A pouch cell rattles under a circuit board; something must fill the space between them. All heights count from the ground on which the craft stands.

The cell is 17 wide and 8 thick, with its top at z = 18.8, and may swell by a tenth with age. The board's flat underside is at z = 20.3. It reaches from y = -15.2 to 18.5, and the bay walls below it stand 17.6 apart. The cell is pushed in and pulled out along y from the rear, at every flight, so the piece must stay with the board. It must also keep the soft pouch off the board. The cell weighs 9.5 g and pulls with about 3 N in a crash. We build 100,000 craft a year, as cheaply as possible.

The gap is 20.3 - 18.8 = 1.5 mm now, and 0.7 once the cell has swollen by 0.8. Only something soft can fill both, so I take self-adhesive foam 2 mm thick. A new cell squeezes it by 0.5, a quarter of its thickness; a swollen one by 1.3. Whether the squeeze holds the cell in a crash is to be tested.

The adhesive face goes on the board, so the foam stays there when the cell slides.

The pad is 15 wide, which leaves 1.3 to each bay wall. It runs from y = -13 to 18.3, nearly the board's whole length, to spread the pressure over the pouch. Its corners have a radius of 2.

A flat outline in tape needs only a steel-rule die, which cuts one pad a stroke.

CAD program (CadQuery, mm):

```python
"""Battery pad. Self-adhesive soft foam under the flight board. The cell squeezes it by a quarter: it keeps the pouch off the board, holds it still, and gives as it swells.
Here z = 0 is the pad's lower face, which lies at z = 18.3 in the craft before the cell squeezes it; the adhesive face is the upper one."""

import cadquery as cq

PAD_W, PAD_Y, PAD_T, PAD_CORNER = 15, (-13, 18.3), 2, 2

pad = (
    cq.Workplane("XY")
    .center(0, sum(PAD_Y) / 2)
    .rect(PAD_W, PAD_Y[1] - PAD_Y[0])
    .extrude(PAD_T)
    .edges("|Z")
    .fillet(PAD_CORNER)
)

result = pad
```
